On the front flank of a robot thumb's middle link, 9 mm from the thumb's centre plane, a side part is wanted that steadies the outer end of a 3 mm pin, keeps a second pin from working out, and brings the flank to 11 mm, level with its neighbours. From the link's joint, with distances toward the back and then toward the tip, the steadied pin lies at (10.9, -8.4) mm and is pulled by a bar with up to 806 N just inside the part; it is pressed in last, from outside, and its head, 4.2 mm wide and 0.7 mm high, stops against the part; the second pin, 3 mm thick, ends flush with the flank at (13.3, 17.5) mm, and an M2 thread waits at (20, 5) mm. The previous segment's cheek, in the same layer, ends in a 3.7 mm radius round the joint, about which the link turns 27°; beside that end the cheek has a hollow of 7.7 mm radius, centred at (12.1, -5.9) mm when the link is turned fully back. We build 500 thumbs a year.

The flank must grow from 9 to 11 mm, so the part is a flat 2 mm plate, cut by laser from 6061-T6 sheet. The pin's hole is then reamed and the screw's seat countersunk.

The bar's pin slips through a 3.05 mm hole until its head meets the plate. Even if the plate took the whole pull, the pressure in the hole would be 806 / (3 × 2) = 134 MPa, about half the alloy's yield. At least 2 mm of metal surrounds the hole.

Over the second pin the plate has no hole. It simply covers the pin's end, with a rounded lobe of 5.7 mm radius, and so keeps it in.

One countersunk M2 screw holds the plate, and the pin in its hole stops it from turning; a second screw isn't needed. The screw's head sinks flush, so only the pin's head stands out from the outer face, by 0.7 mm.

Toward the joint the edge stays about 4.2 mm from the axis. It clears the neighbour's 3.7 mm radius by 0.5 mm at every angle. The plate's 7 mm lobe round the bar's pin dips into the cheek's hollow and clears it by about 0.7 mm.

The part in FreeCAD (millimetres):

```python
"""Thumb front plate."""

import math
import FreeCAD as App
import Part
from FreeCAD import Vector

PIN = 3  # pivots
PLAY = 0.05  # running holes are reamed this much over their pin
CLEAR = {1.6: 1.8, 2: 2.3, 2.5: 2.7, 3: 3.4}
SUNK_HEAD = 2.24  # ISO 10642 head, in diameters
THUMB_ROD, THUMB_END, PLATE_SCREW = (10.9, -8.4), (13.3, 17.5), (20, 5)  # from the middle joint
THUMB_W = 22
PLATE_T = 2


def turned(p, angle):
    c, s = math.cos(math.radians(angle)), math.sin(math.radians(angle))
    return (p[0] * c - p[1] * s, p[0] * s + p[1] * c)


def plus(p, q):
    return (p[0] + q[0], p[1] + q[1])


X = Vector(1, 0, 0)


def belt(x, wheels):
    """The outline that runs anticlockwise round circles (a, b, radius); a negative radius is a hollow."""

    def rim(wheel, way):
        a, b, r = wheel
        return Vector(x, *plus((a, b), turned((0, -r), way)))

    runs = []
    for first, second in zip(wheels, wheels[1:] + wheels[:1]):
        (a0, b0, r0), (a1, b1, r1) = first, second
        way = math.degrees(math.atan2(b1 - b0, a1 - a0) + math.asin((r0 - r1) / math.hypot(a1 - a0, b1 - b0)))
        runs.append((rim(first, way), rim(second, way), way, second))
    edges = []
    for (start, end, way, wheel), (after, _, next_way, _) in zip(runs, runs[1:] + runs[:1]):
        edges.append(Part.LineSegment(start, end).toShape())
        if end.distanceToPoint(after) > 1e-6:
            bend = (next_way - way + 180) % 360 - 180
            edges.append(Part.Arc(end, rim(wheel, way + bend / 2), after).toShape())
    return Part.Face(Part.Wire(edges))


def hole(at, along, d, depth):
    """A hole from its mouth inward."""
    return Part.makeCylinder(d / 2, depth, at, along)


def sunk_hole(at, along, d, depth):
    """The seat and hole of a countersunk screw whose face lies at this place."""
    head, neck = SUNK_HEAD * d, CLEAR[d]
    seat = (head - neck) / 2
    cone = Part.makeCone(head / 2, neck / 2, seat, at, along)
    return cone.fuse(Part.makeCylinder(neck / 2, depth - seat, at + along * seat, along))


CORE_BACK = 26.5
way = 1

inner = THUMB_W / 2 - PLATE_T
outline = belt(way * inner, [(12.2, -5.8, 7), (CORE_BACK - 2, -1, 2), (CORE_BACK - 1.5, 12.4, 1.5), (23.9, 19, -4), (*THUMB_END, 5.7), (6.2, 6.5, 2), (7.1, 1.5, 3)])
plate = outline.extrude(X * (way * PLATE_T))
plate = plate.cut(hole(Vector(way * THUMB_W / 2, *THUMB_ROD), X * -way, PIN + PLAY, PLATE_T))
plate = plate.cut(sunk_hole(Vector(way * THUMB_W / 2, *PLATE_SCREW), X * -way, 2, PLATE_T))

result = plate.removeSplitter()
Part.show(result)
```
